Styling wants a bright line across the top of the delivery robot's black head, along its rear edge. It is trim only and carries nothing.

The head's cover is crowned: its top is part of a sphere of radius 1,600 mm. Seen from above, its rear edge is an arc of radius 901 mm that bows forward in the middle, and the cover is 372 mm wide there. The middle of that edge lies 192 mm ahead of the crown's highest point. The strip begins at that edge and lies on the crown, held by thin adhesive tape of about 0.1 mm.

Hands and cleaning cloths rub over it every day, so it may not lift at the ends. It should match the pale silver of the robot's lower trim. We need 200 a year.

The ends are the risk. A flat strip taped onto a crown keeps trying to straighten, and over the years it peels the tape from its tips. So the strip gets its curve before it is fitted.

It is laser cut from 2 mm ABS as a flat arc, 8 mm wide, with a radius of 960 mm on its inner edge and 968 mm on its outer. Then it is bent hot to a radius of 1,600.1 mm, the crown plus the tape. Over its 362 mm length that is a rise of about 10 mm. A single roll is enough: the arc is only about 25 mm deep from front to back, and over that the sphere departs from a cylinder by about 0.1 mm at the tips, which the thin strip follows easily.

The flat radius is larger than the cover's. 901 mm is the edge as seen from above, but the crown slopes by about 7° there, and an arc cut to 901 mm would, once rolled, run back over the edge by about 1 mm at each tip, a lip for a cloth to catch. Cut to 960 mm, it follows the edge to within 0.2 mm.

Each end stops 5 mm short of the cover's side, where a cloth would otherwise catch it. Pale silver paint gives the colour, and ABS takes it well.

CAD program (CadQuery, mm):

```python
"""Bright strip. A flat arc, rolled about z to the crown's radius.

The origin is the centre of the crown's sphere; x points up through the strip's middle, z to the rear.
"""

import cadquery as cq

BOND = 0.1  # adhesive tape
FAR = 400  # ample for the cutting shapes
DOME_R = 1600
STRIP_R = 960  # in the flat; on the sloping crown it follows the cover's edge, 901 from above
STRIP_W = 8
STRIP_T = 2
HEAD_HALF = 186
STRIP_HALF = HEAD_HALF - 5

flat_arc = (
    cq.Workplane("YZ", origin=(DOME_R - 20, 0, 0))
    .center(0, STRIP_R)
    .circle(STRIP_R + STRIP_W)
    .circle(STRIP_R)
    .extrude(40)
    .intersect(cq.Workplane("XY").box(FAR, 2 * STRIP_HALF, FAR).translate((DOME_R, 0, 0)))
)

# the seam lies at -x, clear of the strip
crown = (
    cq.Workplane("XY", origin=(0, 0, -FAR / 2))
    .circle(DOME_R + BOND + STRIP_T)
    .circle(DOME_R + BOND)
    .extrude(FAR)
    .rotate((0, 0, 0), (0, 0, 1), 180)
)

result = flat_arc.intersect(crown)
```
